At the front of a gripper's air cylinder, a cover must guide and seal a 15.9 piston rod that slides 15 at up to 500 mm/s, greased, in unoiled air at 0.6 MPa. Taking depths from the barrel's front face, its 34 seat runs from a circlip at 4.2 to a shoulder at 9 (it is flared to 35 at the circlip, and narrows to 34 by 5.6), a 2.5 air hole enters from the side at 10.5, and the piston in its 32 bore must stop against the cover at 13 with up to 482 N. The linkage balances its side forces, so the rod carries no steady side load; 1,500 covers are needed a year.

With no steady side load, the cover can guide the rod in its own bore and needs no bush. It is turned from 6061-T6 and hard anodised, which gives the 16 bore a hard running surface.

The 33.9 flange is 4.8 thick and fills the seat between circlip and shoulder. A nose, 24 across, carries on to 8.8 and stops the piston. It leaves a ring 4 wide to the cylinder bore, so the side hole can still feed air when the piston rests there. The stop load presses on the nose with about 2 MPa.

A U-ring of 16 x 21 seals the rod, and an O-ring of 31 x 1.5 seals the flange. Rod bore, flange and both grooves are cut in one chucking, so the rod runs true to the barrel.

CAD program (build123d, mm):

```python
"""Rod cover. Z = 0 is the flange's front face, 4.2 behind the barrel's front face; the nose points along +Z, toward the piston."""

from build123d import *

LEAD = 0.3  # lead-in at the flange, the nose and the rod bore
COVER_SEAT_D, COVER_SEAT_L = 34, 9
CLIP_AT = 2.6
CLIP_GROOVE_W = 1.6
ROD_SEAL = (16, 21, 2.4, 2.65)
COVER_GASKET = (31, 1.5, 2, 1.2)
COATED_PLAY = 0.1  # comes off the rod and the cover's flange, and leaves room for chrome and anodising
COVER_L, COVER_NOSE_D, COVER_LAND = 8.8, 24, 1.8
ROD_D = 16
COVER_AT = CLIP_AT + CLIP_GROOVE_W
COVER_FLANGE = COVER_SEAT_L - COVER_AT
UP = (Align.CENTER, Align.CENTER, Align.MIN)


def half_section(points):
    """A sketch of (radius, height) points, to be revolved about Z."""
    with BuildSketch(Plane.XZ) as section:
        with BuildLine():
            Polyline(*points, close=True)
        make_face()
    return section.sketch


def ring_section(inner, outer, at, width):
    """The section of a ring or groove between two diameters."""
    return half_section([(inner / 2, at), (outer / 2, at), (outer / 2, at + width), (inner / 2, at + width)])


def rims(part, diameter, *heights):
    """The circular edges about Z of that diameter, at those heights."""
    return [e for e in part.edges().filter_by(GeomType.CIRCLE) if abs(2 * e.radius - diameter) < 1e-3 and any(abs(e.arc_center.Z - z) < 1e-3 for z in heights)]


d = COVER_SEAT_D - COATED_PLAY
with BuildPart() as cover:
    Cylinder(d / 2, COVER_FLANGE, align=UP)
    Cylinder(COVER_NOSE_D / 2, COVER_L, align=UP)
    Hole(ROD_D / 2)
    chamfer(rims(cover, d, 0, COVER_FLANGE) + rims(cover, COVER_NOSE_D, COVER_L) + rims(cover, ROD_D, 0, COVER_L), LEAD)
    revolve(ring_section(COVER_SEAT_D - 2 * COVER_GASKET[3], d, COVER_LAND, COVER_GASKET[2]), Axis.Z, mode=Mode.SUBTRACT)
    revolve(ring_section(ROD_D, ROD_SEAL[1], COVER_LAND, ROD_SEAL[3]), Axis.Z, mode=Mode.SUBTRACT)

result = cover.part
```
